This part holds one motor of a quadcopter out from the body. It's what breaks in a crash, so a spare must be cheap and fit all four corners. We need 6,000 a year.

Datum: craft centre, rear left quarter, mm. The motor axis is at (88.5, 69.5), with four M3 screws on a 16 mm circle and a shaft end that needs 6.5 mm. The M3 x 10 screws also pass a 1.5 mm soft seat and should enter the motor by 2.5 mm.

The root lies between two flat plates that end 65 mm short of the motor axis. It must stay within its quarter. M3 screws pass at (15.25, 15.25) and (29.5, 27), and a 2 mm key at (17, 27.5) and (10, 10).

A soft guard covers the tip. Its blunt triangular peg grips 7 to 19 mm beyond the motor axis on a line at 35.5° to x, from −5 to +2 mm across.

Thrust is 16 N upward.

The screw length sets the thickness: 10 − 1.5 − 2.5 = 6 mm. A flat part with no top or bottom can be turned over for the opposite side, so one outline, chamfered 0.4 mm on both faces, serves all corners.

I rout it from phenolic laminate, since price matters most for a part that breaks. The shank grows from about 9 mm wide near the motor to 10 mm near the plates, then flares into the root. Stress peaks about 58 mm from the motor: 16 × 58/(10.3 × 6²/6) = 15 MPa, far below the laminate's 100 MPa or so. It does bend about 1.2 mm at full thrust, which is the cost of this material.

The root comes within 0.1 mm of each centre line, so neighbouring arms nearly touch and limit each other's turning. The motor end swells into lobes round the screws. Beyond it, a pointed tip has the window for the guard's peg.

CAD program (build123d, mm):

```python
"""Arm. The origin is on the motor axis, not at the craft's centre; x runs outward along the arm, at 35.5° to the brief's x, and z from one face to the other."""

import math
from build123d import *

M3_CLEAR = 3.2
EDGE = 0.4  # chamfer on routed edges
ARM_T = 6
MOTOR = (88.5, 69.5)
ARM_ANGLE = 35.5
CLAMP_SCREW = (29.5, 27)
STACK = 30.5  # flight stack pattern, 30.5 x 30.5
SMALL_STACK = 20  # 20 x 20 board pattern; a key reaches one of its screws through each arm
STACK_SCREW = (STACK / 2, STACK / 2)
MIDDLE_POST = (17, 27.5)
MOTOR_CIRCLE, MOTOR_RELIEF = 16, 6.5  # "16 x 16" motor face: four M3 on a 16 mm circle
ROOT_GAP = 0.1
ROOT_BEND = (31, 17.3, 60)
ARM_ROOT = [(21, 33.3, 40), (12, 31.5, 2), (9, 23, 4), (ROOT_GAP, 16, 2), (ROOT_GAP, 6, 1), (6, ROOT_GAP, 1), (20.6, ROOT_GAP, 1), ROOT_BEND]  # in plan
ARM_NECK = [(-60, -5.2, 60), (-13.3, -4.4, 6), (-5.6, -9.2, 2.5), (-1.8, -7.2, 2), (1.8, -7.2, 2)]
ARM_TIP = [(7, -10.2, 2), (23, -3, 1.5), (24, -0.8, 1.5), (20.2, 3.6, 2), (11.6, 4, 2), (8.6, 8.7, 2), (5.2, 9.4, 2)]
ARM_BACK = [(1.8, 7.2, 2), (-1.8, 7.2, 2), (-5.6, 9.2, 2.5), (-13.3, 4.4, 6), (-61.5, 4.9, 40)]
ARM_WINDOW = [(6.8, -0.8), (10.4, -5.2), (18.8, -1.3), (18.4, 0.9), (8.8, 2.1)]
WINDOW_R = 1.1


def outline(corners, plane=Plane.XY, r=0):
    """A face through corners (u, v) or (u, v, radius)."""
    radii = [c[2] if len(c) > 2 else r for c in corners]
    with BuildSketch(plane) as sketch:
        with BuildLine():
            if any(radii):
                FilletPolyline([c[:2] for c in corners], radius=radii, close=True)
            else:
                Polyline([c[:2] for c in corners], close=True)
        make_face()
    return sketch.sketch


def four(place):
    return [(sx * place[0], sy * place[1]) for sy in (-1, 1) for sx in (1, -1)]


def break_edges(part, z):
    """The outer edges of a plate's face at height z."""
    return part.faces().filter_by(Plane.XY).filter_by_position(Axis.Z, z - 0.01, z + 0.01).sort_by(SortBy.AREA)[-1].outer_wire().edges()


def on_arm(place):
    """A place in plan, seen from the rear left arm."""
    p = Vector(place[0] - MOTOR[0], place[1] - MOTOR[1]).rotate(Axis.Z, -ARM_ANGLE)
    return (p.X, p.Y, *place[2:])


ARM_OUTLINE = [*map(on_arm, ARM_ROOT), *ARM_NECK, *ARM_TIP, *ARM_BACK]
MOTOR_HOLES = four((MOTOR_CIRCLE / 2 * math.sqrt(0.5),) * 2)
SMALL_STACK_HOLES = four((SMALL_STACK / 2, SMALL_STACK / 2))
ARM_HOLES = [*map(on_arm, (STACK_SCREW, CLAMP_SCREW, MIDDLE_POST, max(SMALL_STACK_HOLES))), *MOTOR_HOLES]

with BuildPart() as arm:
    extrude(outline(ARM_OUTLINE), ARM_T)
    chamfer(break_edges(arm, 0) + break_edges(arm, ARM_T), EDGE)
    with BuildSketch():
        add(outline(ARM_WINDOW, r=WINDOW_R))
        Circle(MOTOR_RELIEF / 2)
        with Locations(ARM_HOLES):
            Circle(M3_CLEAR / 2)
    extrude(amount=ARM_T, mode=Mode.SUBTRACT)

result = arm.part
```
